Design the housing at the end of a spraying drone's arm. It carries the motor on top and shelters the speed controller inside. Datum: the rotor axis at the arm's height; x outward, z up.

- **Arm:** a 38 mm tube arrives along x and ends at x = -45. Through it come the controller's two 4 mm power leads and a 2.5 mm signal lead. A two-part clamp ring, 41.5 mm bore and 14 mm wide, is available to grip it. A 3 mm screw from below at x = -57 sets its angle.
- **Motor:** its seat is at z = 24, with a 32 mm pilot 2 mm deep and four M4 threads on a 40 mm circle at 45°. Three phase leads rise at x = 34. It draws cooling air from below.
- **Floor:** a 90 mm disc closes the underside at z = -24, with a 74.8 mm pilot and four M3 screws at 41 mm radius, at 45°.
- **Controller:** 58 x 52 x 29 mm over its lugs, on that floor.
- **Loads:** 124 N upwards and 5 N·m about the rotor axis.
- **Quantity:** 1,200 a year.

Four of these hang at the arm ends, so every gram counts, yet motor seat and tube bore must stay square to each other. I mill the pod from 6061-T6 as one piece.

The body is 90 mm across, like the floor, and 48 mm high. Its wall is 1.6 mm, with 3 mm on top under the motor. Inside, four lobes thicken the wall just where the floor's M3 screws need thread. Four 16 mm holes in the top pass air and the phase leads.

The socket takes 48 mm of tube in a 38.1 mm bore. Thrust acts 69 mm from its middle, a moment of 8.6 N·m, which that length carries easily. The socket's last 15 mm are milled down to 41.5 mm for the clamp ring. A 1.5 mm slit on both sides lets this thin end close on the tube. Behind the tube a 28 mm throat leads the cables in. The pod is anodised.

CAD program (CadQuery, mm):

```python
"""Motor pod."""

import math
import cadquery as cq

REACH = 775  # centre to rotor axis
PITCH = {3: 0.5, 4: 0.7, 5: 0.8, 6: 1.0, 8: 1.25}
CLEAR = {3: 3.4, 4: 4.5, 5: 5.5, 6: 6.6}
LEAD_IN = 0.5
TUBE_D = 38
HINGE_U = 293  # the drone's centre to the hinge on which its arm folds
TUBE_TO = REACH - 45 - HINGE_U
POD_D = 90
POD_H, POD_WALL, POD_TOP_T = 48, 1.6, 3
BOSS_X, BOSS_W, BOSS_R = -47, 48, 9
SOCKET_D, SOCKET_NECK, SOCKET_STEP, SOCKET_END = 44, 41.5, -78, -93
SOCKET_BORE, SOCKET_FLOOR, SOCKET_THROAT = TUBE_D + 0.1, TUBE_TO + HINGE_U - REACH, 28
SLIT_W, SLIT_END, LOCATOR_X = 1.5, -66, -57
FLOOR_SCREW_R, LOBE_R, LOBE_BLEND = 41, 3.5, 8.5
FLOOR_SCREWS, FLOOR_THREAD = (45, 135, 225, 315), 8
VENT_D, VENT_R, VENTS = 16, 32, 4
BASE_PILOT_D = 32
MOTOR_SCREW_R = 20
MOTOR_SCREWS = (45, 135, 225, 315)


def polar(radius, angle):
    return radius * math.cos(math.radians(angle)), radius * math.sin(math.radians(angle))


def turn(outside):
    """A piece turned about the X axis, from its outline."""
    points = [(at, d / 2) for at, d in outside] + [(outside[-1][0], 0), (outside[0][0], 0)]
    return cq.Workplane("XY").polyline(points).close().revolve(360, (0, 0), (1, 0))


def blind_thread(body, points, d, depth):
    """Tapped holes, up from the workplane, with the tap drill three pitches deeper."""
    return (
        body.pushPoints(points).circle(d / 2).cutBlind(depth)
        .pushPoints(points).circle((d - PITCH[d]) / 2).cutBlind(depth + 3 * PITCH[d])
    )


def pod_pocket():
    """The room for the speed controller: a round with four lobes for the floor's screws, blended for the cutter."""
    wall = POD_D / 2 - POD_WALL
    swing = wall - LOBE_BLEND
    spread = math.degrees(math.acos((swing ** 2 + FLOOR_SCREW_R ** 2 - (LOBE_R + LOBE_BLEND) ** 2) / (2 * swing * FLOOR_SCREW_R)))
    pocket = cq.Workplane("XY", origin=(0, 0, -POD_H / 2)).moveTo(*polar(wall, FLOOR_SCREWS[0] - spread))
    for angle in FLOOR_SCREWS:
        lobe = cq.Vector(*polar(FLOOR_SCREW_R, angle))
        touch = [lobe + (cq.Vector(*polar(swing, angle + side * spread)) - lobe).normalized() * LOBE_R for side in (-1, 1)]
        pocket = (
            pocket.radiusArc((touch[0].x, touch[0].y), -LOBE_BLEND)
            .radiusArc((touch[1].x, touch[1].y), LOBE_R)
            .radiusArc(polar(wall, angle + spread), -LOBE_BLEND)
            .radiusArc(polar(wall, angle + 90 - spread), -wall)
        )
    return pocket.close().extrude(POD_H - POD_TOP_T)


boss = cq.Workplane("XY").box(-BOSS_X, BOSS_W, POD_H, centered=(False, True, True)).translate((BOSS_X, 0, 0))
slit = (
    cq.Workplane("XY")
    .box(SLIT_END - SOCKET_END, 2 * SOCKET_D, SLIT_W, centered=(False, True, True))
    .translate((SOCKET_END, 0, 0))
)

pod = (
    cq.Workplane("XY")
    .circle(POD_D / 2)
    .extrude(POD_H / 2, both=True)
    .union(boss)
    .edges("|Z")
    .filter(lambda e: BOSS_X + 1 < e.Center().x < 0)
    .fillet(BOSS_R)
    .union(turn([(SOCKET_END, SOCKET_NECK), (SOCKET_STEP, SOCKET_NECK), (SOCKET_STEP, SOCKET_D), (BOSS_X, SOCKET_D)]))
    .cut(pod_pocket())
    .cut(turn([(SOCKET_END, SOCKET_BORE + 1), (SOCKET_END + LEAD_IN, SOCKET_BORE), (SOCKET_FLOOR, SOCKET_BORE), (SOCKET_FLOOR, SOCKET_THROAT), (-VENT_R, SOCKET_THROAT)]))
    .cut(slit)
)

pod = (
    pod.copyWorkplane(cq.Workplane("XY", origin=(0, 0, POD_H / 2)))
    .circle(BASE_PILOT_D / 2)
    .polarArray(VENT_R, 0, 360, VENTS)
    .circle(VENT_D / 2)
    .polarArray(MOTOR_SCREW_R, MOTOR_SCREWS[0], 360, 4)
    .circle(CLEAR[4] / 2)
    .cutBlind(-POD_TOP_T)
)

pod = blind_thread(
    pod.copyWorkplane(cq.Workplane("XY", origin=(0, 0, -POD_H / 2))),
    [polar(FLOOR_SCREW_R, angle) for angle in FLOOR_SCREWS],
    3,
    FLOOR_THREAD,
)

pod = (
    pod.copyWorkplane(cq.Workplane("XY", origin=(LOCATOR_X, 0, 0)))
    .circle(3 / 2)
    .cutBlind(-SOCKET_D)
)

result = pod
```
